- Two parallel shafts of a lifting linkage must swing in step. This part couples an arm on one to an equal arm on the other.
- Arm pins: 20 mm, 230 mm apart, both standing out of the same side.
- Each pin runs in a flanged bush, 23 outside and 15 long, with a flange of 30 x 1.5 against the arm. The circlip sits 17.1 mm from the arm's face.
- The arms swing 25° each way. At the lowest point a cast rib lies 35 mm below the pins' centres. One arm also carries a second rod in the same plane as this one: its eye, 18 in radius, turns on a pin 39 mm nearer the shaft.
- Load: 4.7 kN pull when the vehicle brakes with an off-centre load, 0.4 kN push, and 8 kN pull if the lift jams.
- Indoor dust, no greasing.
- Yearly need: 1,000.

Keeping two shafts in step asks for an exact centre distance more than for strength. Both eyes are therefore reamed in one set-up, 230 apart, for pressed-in bushes.

The blank is laser cut from S355 plate and faced on both sides to 15 mm. With the 1.5 flange that leaves 0.6 mm of play in all before the circlip.

The eyes have a radius of 18, which passes the rib at 17 mm and the second rod's eye at 3 mm. Beside the 23 mm hole they leave 2 x 6.5 x 15 = 195 mm², so a jam at 8 kN gives 41 MPa. The shank needs less and is 22 wide, at 24 MPa. Fillets of 15 join it to the eyes. The lead-ins lie on the face toward the arms, where the bushes enter. Zinc plating is enough indoors.

The model, in CadQuery:

```python
"""Tie rod."""

import math
import cadquery as cq

SHAFT_XS = (-48, 182)
LINK_T = 15
EYE_R = 18
PIN_D = 20
BUSH_D = 23
LEAD_IN = 0.5

SHAFT_PITCH = SHAFT_XS[1] - SHAFT_XS[0]

length = SHAFT_PITCH
half_width = (PIN_D + 2) / 2
neck_x = math.sqrt(EYE_R**2 - half_width**2)  # where the shank meets the eye

blank = (
    cq.Workplane("XY")
    .moveTo(neck_x, half_width)
    .lineTo(length - neck_x, half_width)
    .threePointArc((length + EYE_R, 0), (length - neck_x, -half_width))
    .lineTo(neck_x, -half_width)
    .threePointArc((-EYE_R, 0), (neck_x, half_width))
    .close()
    .extrude(LINK_T)
    .edges("|Z")
    .fillet(15)
)

# Reamed or bored holes with a lead-in.
bores = (
    cq.Workplane("XY")
    .pushPoints([(0, 0), (length, 0)])
    .circle(BUSH_D / 2)
    .extrude(LINK_T)
)
rod = (
    blank.cut(bores)
    .faces("<Z")
    .edges(cq.selectors.RadiusNthSelector(0))
    .chamfer(LEAD_IN)
)

result = rod
```
